Two wire clamps, 7.2 mm apart, need a finger-safe insulating housing beside a hot transformer core. Datum: the seat it stands on, and the mid-plane of the rail behind.

- **Rail:** 1.6 mm thick at its foot and 1.43 mm at its top, 10 to 20 mm up, on a central rib, 2 mm thick at its root but, with draft, about 1.7 mm behind the rail's foot and 1.5 mm behind its top. A wall stands 3.4 mm behind the datum.
- **Stop:** 1.8 mm wide and 3 mm high, 5.3 to 8.8 mm in front.
- **Next housing:** 15 mm away, centre to centre.
- **Clamp:** a 5 × 6 mm cage rises 4.5 mm on a screw 13 mm in front, with a 4.8 mm head whose top is at 31.7 mm. The screw stands on a brass bar 2.9 × 1.2 mm, underside at 21 mm. The bar enters from behind; its nose lies 18.9 mm in front, and its upright tail, 3.3 to 4.5 mm in front, is 4.9 mm wide and 8.8 mm high.
- **Wires:** up to 4 mm² from the front, pulling 60 N forwards or up. Winding leads rise from below and are soldered to the tails.

Screw torque is 0.5 N·m. Make 30,000 a year.

It must snap on, insulate and resist flame, so I mould it in PA6 V0. Soldering has to be quick, as PA6 melts near 220 °C.

Pockets, 5.2 × 6.2 mm at the top and slightly wider below for draft, guide the cages and stop them turning. The next housing is 15 mm away, so at 15 mm wide the two would touch at the foot, with no gap for moulding error or for PA6's swelling in damp air. So I make the foot 14.8 mm wide, which leaves outer walls of about 0.9 mm beside the pockets. At 50% humidity PA6 swells by about 0.7%, here 0.1 mm, and the other 0.1 mm of the gap is for moulding error. Each funnel narrows from 4.8 × 9 mm to 3 × 4.5 mm, leading the wire under the bar. A lip with a 3.7 mm hole admits the driver but retains the screw's head.

The bars slide in through rear windows, and a catch, about 0.5 mm proud of the well's wall, snaps behind each tail's outer edge and overlaps it by 0.35 mm. The top is 4.7 mm above the tails, in wells only 5.4 mm wide, so a finger should not reach them.

A 1.7 mm hook drops behind the rail, and two barbs catch about 0.7 mm under it. Springing that far over 10.3 mm strains the hook by 1.5 × 1.7 × 0.73/10.3² = 1.8%, which PA6 bears. A notch fits the stop.

The part in build123d (millimetres):

```python
"""Terminal housing: y runs back from its front face, z up from its seat; the rail's mid-plane is at y = 22.5.

The transformer's bobbin carries the rail, rib and stop: RAIL_Y, RIB_Y and STOP_Y run outwards from
the bobbin's middle, and RAIL_TOP is the height above its upper flange.
"""

from math import radians, tan
from build123d import *

DRAFT = 0.5
SLOPE = tan(radians(DRAFT))
TUBE_D = 70.6
FLANGE_T = 2.5
LEDGE_T = 1.6
RAIL_Y, RAIL_TOP, RAIL_H, RAIL_T = 39.5, 22.7, 10, 1.6
RIB_PITCH = 15
RIB_T = 2
RIB_Y = (TUBE_D - LEDGE_T) / 2
STOP_Y = 44
STOP_D = 3.5
STOP_H = 3
HOUSING_W, HOUSING_D, HOUSING_H, WALL = RIB_PITCH - 0.2, 26, 34.5, 1.1  # the foot clears the next housing by 0.2
POLE_PITCH, SCREW_Y, DRIVER_HOLE, LIP_T = 7.2, 9.5, 3.7, 1.4
STEP_D, STEP_H = 1.2, 2
POCKET_W, POCKET_D, POCKET_CORNER = 5.2, 6.2, 0.4
MOUTH_W, MOUTH_H, MOUTH_Z, MOUTH_CORNER = 4.8, 9, 13.5, 0.3
THROAT_W, THROAT_Y, THROAT_CORNER = 3, 3, 0.6  # its upper corners are the ledges under the bar's nose
WELL_W, WELL_D, WELL_Y = 5.4, 9.4, 19.8
CHANNEL_W, CHANNEL_D, CHANNEL_Y, CHANNEL_LEAD = 5, 7, 18.8, 1.5  # open toward the rail, flared below
GROOVE_Y, GROOVE_Z, RAIL_PLAY = 22.5, 20, 0.05  # the seat follows the draft of the bobbin's rail, rib and stop
HOOK_T, HOOK_H, PLAY = 1.7, 12.7, 0.1
BARB_W, BARB_D, BARB_LAND, BARB_WINDOW = 4, 0.75, 0.5, (4.6, 1.9)
BARB_ROOM = 0.3  # between the latched barbs and the rail
BARB_Z, SEAT_H = GROOVE_Z - RAIL_H - BARB_ROOM, RAIL_TOP - GROOVE_Z
CATCH_D, CATCH_L = 0.6, 3  # a ramp on the well's outer wall, which snaps behind the bar's tail
BAR_W = 2.9
BAR_T = 1.21
BAR_Z = 21
NOSE_Y = 3.6
TAIL_Y, TAIL_H, TAIL_W, SHOULDER_ZS = 18, 8.8, 4.9, (3, 5.2)  # it ends out of a finger's reach
OPENING = 4.5
HOUSING_Y = -RAIL_Y + RAIL_T / 2 - GROOVE_Y


def rib_slot(y, height):
    """The width of a slot that fits the drafted rib, at y from the bobbin's middle and this height above its flange."""
    return RIB_T - 2 * SLOPE * (y - RIB_Y + height + FLANGE_T / 2) + RAIL_PLAY


def downward(z):
    """A plane that looks down; its y is the piece's y."""
    return Plane((0, 0, z), x_dir=(-1, 0, 0), z_dir=(0, 0, -1))


def poles(y=0):
    return Locations((-POLE_PITCH / 2, y), (POLE_PITCH / 2, y))


def barb_windows():
    """Openings in the wells' floors, through which the mould forms the tops of the barbs."""
    with BuildPart() as windows:
        with BuildSketch(downward(BAR_Z)), poles(GROOVE_Y):
            Rectangle(*BARB_WINDOW)
        extrude(amount=BAR_Z - BARB_Z, taper=DRAFT)
    return windows.part


def wire_entries():
    """The funnels; their roofs come down to the bars' undersides in front of the noses."""
    floor, pocket_y = BAR_Z - OPENING, SCREW_Y - POCKET_D / 2
    with BuildPart() as entries:
        for y, width, top, corner in ((0, MOUTH_W, MOUTH_Z + MOUTH_H, MOUTH_CORNER),
                                      (THROAT_Y, THROAT_W + PLAY, BAR_Z, THROAT_CORNER), (pocket_y, THROAT_W, BAR_Z, THROAT_CORNER)):
            with BuildSketch(Plane.XZ.offset(-y)) as section:
                with Locations((POLE_PITCH / 2, top)):
                    Rectangle(width, top - MOUTH_Z - (floor - MOUTH_Z) * y / pocket_y, align=(Align.CENTER, Align.MAX))
                chamfer(section.vertices().group_by(Axis.Y)[-1], corner)
        loft(ruled=True)
        mirror(about=Plane.YZ)
    return entries.part


def bar_ways():
    """The bars' slots, and the windows in the back through which they go in."""
    standing, wall_y = (Align.CENTER, Align.MIN), WELL_Y + WELL_D / 2 - 2 * POCKET_CORNER
    with BuildPart() as ways:
        with BuildSketch(Plane.XZ.offset(-NOSE_Y)), poles(BAR_Z):
            Rectangle(BAR_W + PLAY, BAR_T + PLAY, align=standing)
        extrude(amount=NOSE_Y - HOUSING_D)
        with BuildSketch(Plane.XZ.offset(-wall_y)), poles(BAR_Z):
            Rectangle(BAR_W + PLAY, TAIL_H, align=standing)
            with Locations((0, (SHOULDER_ZS[0] + TAIL_H) / 2)):
                Rectangle(TAIL_W + 2 * PLAY, TAIL_H - SHOULDER_ZS[0] + 4 * PLAY)
        extrude(amount=wall_y - HOUSING_D)
    return ways.part


crest = RAIL_T - 2 * RAIL_H * SLOPE
front, back = GROOVE_Y - crest / 2 - RAIL_PLAY, GROOVE_Y + crest / 2
tip, lean = GROOVE_Z - HOOK_H, HOOK_H * SLOPE
barb, pocket_y = back + lean - BARB_D, SCREW_Y - POCKET_D / 2
pole_planes = [Plane.YZ.offset(side * POLE_PITCH / 2) for side in (-1, 1)]
windows, entries, ways = barb_windows(), wire_entries(), bar_ways()
with BuildPart() as housing:
    with BuildSketch():
        Rectangle(HOUSING_W, HOUSING_D, align=(Align.CENTER, Align.MIN))
    extrude(amount=HOUSING_H, taper=DRAFT)
    with BuildSketch(Plane.YZ):  # the step in front
        with Locations((0, HOUSING_H)):
            Rectangle(2 * STEP_D, 2 * STEP_H)
        Polygon((front - GROOVE_Z * SLOPE, 0), (HOUSING_D, 0), (HOUSING_D, GROOVE_Z), (back + HOOK_T, GROOVE_Z),
                (back + HOOK_T - lean, tip), (back + lean, tip), (back, GROOVE_Z), (front, GROOVE_Z), align=None)
    extrude(amount=HOUSING_W, both=True, mode=Mode.SUBTRACT)
    with BuildSketch(Plane.XY.offset(tip)), Locations((0, back + HOOK_T / 2)):  # the hook straddles a rib
        Rectangle(rib_slot(RAIL_Y - RAIL_T - HOOK_T, SEAT_H + tip), HOOK_T + 2 * BARB_D)
    extrude(amount=HOOK_H, taper=DRAFT, mode=Mode.SUBTRACT)
    with BuildSketch(*pole_planes):  # barbs under the rail
        Polygon((back + lean, tip), (back + HOOK_T / 2, BARB_Z), (barb, BARB_Z), (barb, BARB_Z - BARB_LAND), align=None)
    extrude(amount=BARB_W / 2, both=True)
    for plane, y, width, depth, length in (
            (Plane.XY, SCREW_Y, POCKET_W + 2 * (HOUSING_H - LIP_T) * SLOPE,
             POCKET_D + 2 * (HOUSING_H - LIP_T) * SLOPE, HOUSING_H - LIP_T),  # cage pockets
            (Plane.XY, CHANNEL_Y, CHANNEL_W + 2 * BAR_Z * SLOPE, CHANNEL_D + 2 * BAR_Z * SLOPE, BAR_Z),  # lead channels
            (downward(HOUSING_H), WELL_Y, WELL_W, WELL_D, HOUSING_H - BAR_Z),  # solder wells
            (Plane.XY, pocket_y / 2, POCKET_W, pocket_y - 2 * WALL, MOUTH_Z - WALL),  # coring under
            (downward(HOUSING_H), (pocket_y + STEP_D) / 2, WELL_W, pocket_y - STEP_D - 2 * WALL,
             HOUSING_H - BAR_Z - BAR_T - WALL)):  # and over the funnels
        with BuildSketch(plane), poles(y):
            RectangleRounded(width, depth, POCKET_CORNER)
        extrude(amount=length, taper=DRAFT, mode=Mode.SUBTRACT)
    with BuildSketch(*pole_planes), Locations((CHANNEL_Y - CHANNEL_D / 2, 0)):  # the channels' flares
        Polygon((-CHANNEL_LEAD, 0), (CHANNEL_LEAD, 0), (0, 4 * CHANNEL_LEAD), align=None)
    extrude(amount=CHANNEL_W / 2 - 2 * POCKET_CORNER, both=True, mode=Mode.SUBTRACT)
    with BuildSketch(), Locations((0, -HOUSING_Y - STOP_Y - STOP_D / 2)):  # notch for the bobbin's stop
        Rectangle(rib_slot(STOP_Y, SEAT_H), STOP_D + RAIL_PLAY)
        Rectangle(POLE_PITCH, (STOP_D + RAIL_PLAY) / 2, align=(Align.CENTER, Align.MIN))
    extrude(amount=STOP_H + 2 * PLAY, taper=DRAFT, mode=Mode.SUBTRACT)
    with BuildSketch(Plane.XY.offset(BAR_Z)):  # catches behind the bars' tails
        with Locations(((POLE_PITCH + WELL_W) / 2, TAIL_Y + BAR_T + PLAY)):
            Polygon((0, 0), (0, CATCH_L), (-CATCH_D, BARB_LAND), (-CATCH_D, 0), align=None)
        mirror(about=Plane.YZ)
    extrude(amount=SHOULDER_ZS[1], dir=(0, 0, 1))
    with Locations((0, 0, HOUSING_H)), poles(SCREW_Y):
        Hole(DRIVER_HOLE / 2, LIP_T)
    add([windows, entries, ways], mode=Mode.SUBTRACT)

result = housing.part
```
